This piece carries a drill chuck in the spindle of a drill press. Its rear fits a Morse 2 socket with a tang slot, ISO 296: 17.780 mm at the gauge plane, taper 1:20.020, tang end no more than 75 mm behind that plane, tang 6.3 h13 thick, 13.5 across and 16 long at most, with a root radius of 6 or less. Its front sits in the chuck's JT33 socket, 15.850 mm at the mouth and 14.237 at 25.4 mm deep. A screw inside the chuck comes back to 26.5 mm from that mouth and must not be touched. The joint passes 12 N m and 2,500 N of feed. Users drive the piece out of the spindle with a drift, and part the chuck from it with a forked wedge about 3.5 mm thick. We need 5,000 a year.

Two tapers have to run true to each other, so I turn the piece from 42CrMo4, harden it and grind both tapers between centres. That asks for a centre hole in each end, DIN 332 A 1.6, and a neck between the tapers where the wheel runs out. The neck is 15 mm across and 2.5 long; 12 N m puts only 18 MPa of shear in it.

The shoulder behind the neck keeps a flat of 1.3 mm a side for the wedge, so its edge is broken by just 0.2 mm. Driven 0.2 mm past the gauge plane, the front taper is 0.013 mm tight. Its end then lies 25.6 mm deep, 0.9 short of the screw, and the shoulder stands 3.9 mm off the chuck, which lets the wedge in.

The tang is milled to 6.2 mm, inside 6.3 h13, and its flats run out in 5 mm radii so that the drift's blows meet no sharp corner.

The model, in FreeCAD:

```python
"""Arbor."""

import FreeCAD as App
import Part
from FreeCAD import Vector
from math import radians, tan

MT2_GAUGE_D, MT2_TAPER, MT2_GAUGE_Z, MT2_L = 17.78, 1 / 20.02, 75, 80
TANG_D, TANG_T, TANG_L, TANG_FLAT_L, TANG_ROOT_R = 13.5, 6.2, 16, 10.9, 5  # its thickness lies within 6.3 h13
TANG_END_D, TANG_CROWN, TANG_END_R, MT2_START = 5, 0.7, 1.6, 16.6
JT33_BIG_D, JT33_SMALL_D, JT33_L = 15.85, 14.237, 25.4
ARBOR_L, ARBOR_CHAMFER, SHOULDER_CHAMFER = 109.5, 0.8, 0.2  # the shoulder stays flat for a forked wedge
ARBOR_NECK_D, ARBOR_NECK_L = 15, 2.5  # the wheel's run-out between the tapers
CENTRE_D, CENTRE_PILOT_D, CENTRE_PILOT_L = 3.35, 1.6, 3.4  # centre holes DIN 332 A 1.6
JT33_GAUGE_Z = ARBOR_L - JT33_L
DRILL_POINT = tan(radians(20))  # rise of a 140 degree point


def mt2_d(z):
    """Diameter of the Morse taper, z from the tang's end."""
    return MT2_GAUGE_D + (z - MT2_GAUGE_Z) * MT2_TAPER


def jt33_d(depth):
    """Diameter of the Jacobs taper, from its gauge plane toward the small end."""
    return JT33_BIG_D - (JT33_BIG_D - JT33_SMALL_D) * depth / JT33_L


def half_section(*points):
    """A turned piece's half section, through (diameter, z) points."""
    return [Vector(d / 2, 0, z) for d, z in points]


def chamfer(section, d, z, size):
    """Chamfer a half section's corner at diameter d and height z."""
    i = section.index(Vector(d / 2, 0, z))
    corner = section[i]
    section[i:i + 1] = [corner + (p - corner).normalize() * size for p in (section[i - 1], section[i + 1])]


neck_end = MT2_L + ARBOR_NECK_L
centre_hole = [(0, CENTRE_PILOT_L + CENTRE_PILOT_D / 2 * DRILL_POINT), (CENTRE_PILOT_D, CENTRE_PILOT_L),
               (CENTRE_PILOT_D, (CENTRE_D - CENTRE_PILOT_D) / 2 / tan(radians(30))), (CENTRE_D, 0)]
half = half_section(*centre_hole, (TANG_END_D, 0), (TANG_D, TANG_CROWN), (TANG_D, TANG_L),
                    (mt2_d(MT2_START), MT2_START), (mt2_d(MT2_L), MT2_L), (ARBOR_NECK_D, MT2_L), (ARBOR_NECK_D, neck_end),
                    (jt33_d(neck_end - JT33_GAUGE_Z), neck_end), (JT33_SMALL_D, ARBOR_L),
                    *[(d, ARBOR_L - z) for d, z in reversed(centre_hole)])
chamfer(half, mt2_d(MT2_L), MT2_L, SHOULDER_CHAMFER)
chamfer(half, JT33_SMALL_D, ARBOR_L, ARBOR_CHAMFER)
arbor = Part.Face(Part.makePolygon(half + [half[0]])).revolve(Vector(0, 0, 0), Vector(0, 0, 1), 360)
tang_rim = [e for e in arbor.Edges
            if isinstance(e.Curve, Part.Circle) and abs(e.CenterOfMass.z - TANG_CROWN) < 1e-4]
arbor = arbor.makeFillet(TANG_END_R, tang_rim)

# the tang's flats, which run out at the shoulder
x_in, x_out = TANG_T / 2, TANG_T / 2 + 2 * TANG_ROOT_R
root = Part.Arc(Vector(x_in, -TANG_D, TANG_FLAT_L),
                Vector(x_in + TANG_ROOT_R, -TANG_D, TANG_FLAT_L + TANG_ROOT_R),
                Vector(x_out, -TANG_D, TANG_FLAT_L)).toShape()
sides = Part.makePolygon([Vector(x_out, -TANG_D, TANG_FLAT_L), Vector(x_out, -TANG_D, -TANG_FLAT_L),
                          Vector(x_in, -TANG_D, -TANG_FLAT_L), Vector(x_in, -TANG_D, TANG_FLAT_L)])
flat = Part.Face(Part.Wire([root] + sides.Edges)).extrude(Vector(0, 2 * TANG_D, 0))
arbor = arbor.cut(flat).cut(flat.mirror(Vector(0, 0, 0), Vector(1, 0, 0)))

result = arbor
Part.show(result)
```
